This is the turning outer wall of a robot that rolls feed along a barn alley, 1,220 mm across; 200 a year. Heights are from the floor. Inside, a ring at 491.5 to 499.5 mm hangs it from its carrier, and a foot ring centred at 77.5 mm has 32 evenly spaced M6 threads, whose screws also hold a rubber skirt outside. A fixed band starts at 476 mm and must overlap the wall, and a fixed ring inside the band lies at 530 mm. The rear of the wall runs 450 mm behind the drive axle and must clear the foot of a 10 % ramp. Batteries 175 mm wide, standing from 192 to 382 mm, and 250 mm wheels must come out through it, past a cover's frame that takes 22 mm all round. Feed presses with 400 N at 150 mm, and a kerb with 1,760 N at the foot ring. Silage acid and hosing are daily.

Acid and hosing decide for 304. The sheet is 1.9 mm thick, because the two inner rings keep it round and spread the kerb's push. It is cut flat with all its holes, rolled and closed with one welded seam, which needs no tool of its own.

The lower edge stands at 50 mm, since a 10 % ramp has risen 45 mm where the rear passes. The wall is 458 mm high and ends at 508 mm, which puts 32 mm inside the band and stays clear of the ring above. The 32 holes of 6.6 mm start half a pitch from the seam, so none falls on the weld.

The service opening is 480 by 330 mm, centred at 290 mm. Less the frame it leaves 436 by 286 mm, enough for a battery or a wheel. Its corners are rounded to 10 mm, and it lies 45 degrees from the seam. The wall has no other hole: no further screw, cable or tool of the robot goes through it, and one above the skirt would only let feed and juice in.

CAD program (FreeCAD, mm):

```python
"""Drum shell. Its lower edge is z = 0, 50 mm above the floor, and its seam lies on +x."""

import math
import FreeCAD as App
import Part
from FreeCAD import Vector

SKIN = 1.9
CLEAR = {3: 3.4, 4: 4.5, 5: 5.5, 6: 6.6, 8: 9, 10: 11, 12: 13.5}
DRUM_D, DRUM_Z = 1220, 50
DRUM_TOP = 508  # inside the band
STRIP_H = 55
SKIRT_SCREWS = 32
SKIRT_SCREW_Z = DRUM_Z + STRIP_H / 2
SKIRT_SCREW_ANGLES = [(k + 0.5) * 360 / SKIRT_SCREWS for k in range(SKIRT_SCREWS)]  # from the seam
PANEL_W, PANEL_H, PANEL_R, PANEL_Z, PANEL_AT = 480, 330, 10, 290, 45  # service opening for batteries, wheels and motors; its angle from the seam
FRAME_CORNER = 6

ORIGIN = Vector(0, 0, 0)
AXIS_X = Vector(1, 0, 0)
AXIS_Z = Vector(0, 0, 1)
FUZZ = 1e-7  # tolerance of the cuts


def on_drum(along):
    """The angle that a length takes on the drum's outside."""
    return math.degrees(along / (DRUM_D / 2))


def rolled_sheet(radius, thickness, low, high, angle):
    """A sheet of that outer radius between two heights, rolled from +x through the angle."""
    inner = radius - thickness
    section = Part.makePolygon([
        Vector(inner, 0, low),
        Vector(radius, 0, low),
        Vector(radius, 0, high),
        Vector(inner, 0, high),
        Vector(inner, 0, low),
    ])
    return Part.Face(section).revolve(ORIGIN, AXIS_Z, angle)


def screwed_ring(radius, thickness, height, hole_z, hole_d):
    """A ring with the skirt's screw holes."""
    ring = rolled_sheet(radius, thickness, 0, height, 360)
    hole = Part.makeCylinder(hole_d / 2, 3 * thickness, Vector(radius - 1.5 * thickness, 0, hole_z), AXIS_X)
    holes = [hole.rotated(ORIGIN, AXIS_Z, a) for a in SKIRT_SCREW_ANGLES]
    return ring.cut(holes, FUZZ).Solids[0]


def curved_panel(radius, thickness, margin):
    """A rolled sheet about +x, larger than the service opening by the margin."""
    angle = on_drum(PANEL_W + 2 * margin)
    height = PANEL_H + 2 * margin
    panel = rolled_sheet(radius, thickness, -height / 2, height / 2, angle)
    corners = [e for e in panel.Edges if abs(e.Length - thickness) < 0.01]
    panel = panel.makeFillet(max(PANEL_R + margin, FRAME_CORNER), corners).Solids[0]
    return panel.rotated(ORIGIN, AXIS_Z, -angle / 2)


shell = screwed_ring(DRUM_D / 2, SKIN, DRUM_TOP - DRUM_Z, SKIRT_SCREW_Z - DRUM_Z, CLEAR[6])
opening = curved_panel(DRUM_D / 2 + SKIN, 3 * SKIN, 0)  # service opening
opening = opening.rotated(ORIGIN, AXIS_Z, PANEL_AT).translated(Vector(0, 0, PANEL_Z - DRUM_Z))

result = shell.cut([opening], FUZZ).Solids[0]
Part.show(result)
```
